- Carries the control board and two radio antennas of a warehouse vehicle, behind its plastic nose.
- Datum: the tray's middle on the base plate; x forward, y left, mm.
- Board: 100 along x, 156 along y; M3 screws at x = ±45, y = ±73. Its soldered side needs air below.
- Antennas: upright, at x = −35, y = ±86. Their 6.35 mm threaded necks reach 8 down through the sheet and take a nut from below. Leads 2.5 thick leave rearward through a hole in the wall at y = 86, 25 above the base plate.
- Base plate: M5 threads at x = ±40, y = ±111.
- Room: rear wall at x = −63, sensor bracket at x = 68, caster bridges at y = ±122.
- Load: under 1 kg, with the shaking of a drive over 5 mm steps.
- 1,000 a year.

The antenna leads decide the height. They have to turn under the sheet and leave 25 mm above the base plate, so the tray is a top hat with 40 mm of room below. It is laser-cut from 2 mm 5052 aluminium, which bends well, and folded with four bends.

It is 112 mm long and 194 mm wide inside. The flat top holds the board with an antenna beyond each end. With 18 mm feet it measures 234 mm across, 5 mm clear of the caster bridges on each side.

The board sits on four self-clinching standoffs, pressed into 4.2 mm holes. They lift it 6 mm off the sheet, and their threads need no nuts. The antennas have 6.5 mm holes. Board and antennas are fitted on the bench, with the undersides in reach; then four M5 screws through the feet hold the whole unit.

The model, in CadQuery:

```python
"""Board tray."""

import cadquery as cq

# top-hat bracket; height to the underside of its top
length, inside, height, foot, t = 112, 194, 40, 18, 2
ANTENNA_AT = (-35, 86)
BOARD_BOLTS = (90, 146)
CLEARANCE = {3: 3.4, 4: 4.5, 5: 5.5, 6: 6.6, 8: 9}


def channel(length, inside, height, t, foot):
    """Sheet bent to a top hat with feet; all inner radii are t."""
    y = inside / 2
    half = (
        cq.Workplane("YZ")
        .moveTo(0, height + t)
        .lineTo(y - t, height + t)
        .tangentArcPoint((2 * t, -2 * t))
        .lineTo(y + t, 2 * t)
        .tangentArcPoint((t, -t))
        .lineTo(y + t + foot, t)
        .lineTo(y + t + foot, 0)
        .lineTo(y + 2 * t, 0)
        .tangentArcPoint((-2 * t, 2 * t))
        .lineTo(y, height - t)
        .tangentArcPoint((-t, t))
        .lineTo(0, height)
        .close()
        .extrude(length / 2, both=True)
    )
    return half.mirror("XZ", union=True)


part = channel(length, inside, height, t, foot)

result = (
    part.faces(">Z").workplane(origin=(0, 0, 0))
    # feet
    .rarray(80, inside + 2 * t + 2 * foot - 12, 2, 2)
    .hole(CLEARANCE[5])
    # standoffs
    .rarray(*BOARD_BOLTS, 2, 2)
    .hole(4.2)
    # antennas
    .pushPoints([ANTENNA_AT, (ANTENNA_AT[0], -ANTENNA_AT[1])])
    .hole(6.5)
)
```
